A thin drive shaft in a robot's forearm is a tube, 19.05 mm outside and 16.65 mm inside, with one of these pieces fixed in each end; one shape should serve both, so 1,000 are needed a year. Each plugs into a splined socket of 14 teeth, module 1, with a minor diameter of 13 mm. From the tube's end face, one socket begins at 8.5 mm and is 34 mm deep; the other begins at 17.5 mm, is toothed to 34.5 mm and has a shoulder at 38.5 mm, where its bore narrows to 13 mm again. The shaft may float 0.5 mm at each end. It carries 11 N m at peak and turns at up to 3,333 rpm, inside a hollow shaft whose bore narrows to 20.5 mm round both ends of the tube.

Two different sockets must suit one piece, so each stops the shaft in its own way. The tip stands 38 mm from the tube, 0.5 mm short of the shoulder in the farther socket. A collar 8 mm long stops 0.5 mm short of the nearer socket's mouth. Between them the shaft floats without a separate retainer.

The piece is turned from tempered 42CrMo4 bar, and its 18 mm of spline are hobbed. Behind the spline a neck of 11 mm, just under the 11.5 mm root, gives the hob 12 mm to run out. That neck is the weakest section: 16 × 11,000/(π × 11³) = 42 MPa of shear at the peak, which tempered steel bears easily.

The collar is 19 mm in diameter, level with the tube, so the weld can be dressed flush. That leaves 0.75 mm all round in the hollow shaft. A 20 mm shank with 0.04 mm of play centres the piece in the tube.

The part in CadQuery (millimetres):

```python
"""Bend shaft end. The splined tip is z = 0, and z runs toward the tube, whose end face lies at z = 38."""

import math
import cadquery as cq


def polar(r, angle):
    return (r * math.cos(math.radians(angle)), r * math.sin(math.radians(angle)))


LEAD_IN = 0.5  # at 45 degrees, on turned edges
PLAY = 0.04  # off the shaft of a pilot
BACKLASH = 0.05  # off each tooth of a spline
SPLINE_L, RUN_OUT, COLLAR_L, SHANK_L = 18, 12, 8, 20  # along the end of a drive shaft; the shank lies inside the tube
BEND_SPLINE = 14
BORE_D, COLLAR_D = 16.65, 19


def half_tooth(module, count, r, thinner):
    """Half the angle of an involute tooth of 20 degrees at radius r."""
    pitch, pressure = module * count / 2, math.radians(20)
    there = math.acos(min(1, pitch * math.cos(pressure) / r))
    return math.degrees((math.pi * module / 2 - thinner) / (2 * pitch) + math.tan(pressure) - pressure - math.tan(there) + there)


def flank(module, count, middle, side, thinner):
    """Four points from root to tip on one side of the tooth gap that lies at the angle middle."""
    pitch = module * count / 2
    root, tip = pitch - 1.25 * module, pitch + 1.1 * module
    start = max(root + 0.1 * module, pitch * math.cos(math.radians(20)))
    return [polar(r, middle + side * (180 / count - half_tooth(module, count, r, thinner))) for r in (root, start, (start + tip) / 2, tip)]


def tooth_gaps(module, count, length):
    """A tooth points toward +x."""
    gaps = cq.Workplane("XY")
    for k in range(count):
        middle = 360 * (k + 0.5) / count
        a, b = flank(module, count, middle, -1, BACKLASH), flank(module, count, middle, 1, BACKLASH)
        gaps = (
            gaps.moveTo(*a[3])
            .threePointArc(a[2], a[1])
            .lineTo(*a[0])
            .lineTo(*b[0])
            .lineTo(*b[1])
            .threePointArc(b[2], b[3])
            .close()
        )
    return gaps.extrude(length)


# A spline, a collar, and a shank that is welded into the tube
collar = SPLINE_L + RUN_OUT
shank = collar + COLLAR_L
length = shank + SHANK_L
spline_r = (BEND_SPLINE + 1.6) / 2
neck_r = (BEND_SPLINE - 3) / 2
collar_r = COLLAR_D / 2
shank_r = (BORE_D - PLAY) / 2

turned = (
    cq.Workplane("XZ")
    .polyline([
        (0, 0),
        (spline_r - LEAD_IN, 0),
        (spline_r, LEAD_IN),
        (spline_r, SPLINE_L),
        (neck_r, SPLINE_L),
        (neck_r, collar),
        (collar_r - LEAD_IN, collar),
        (collar_r, collar + LEAD_IN),
        (collar_r, shank - LEAD_IN),
        (collar_r - LEAD_IN, shank),
        (shank_r, shank),
        (shank_r, length - LEAD_IN),
        (shank_r - LEAD_IN, length),
        (0, length),
    ])
    .close()
    .revolve(360, (0, 0, 0), (0, 1, 0))
)

result = turned.cut(tooth_gaps(1, BEND_SPLINE, SPLINE_L))
```
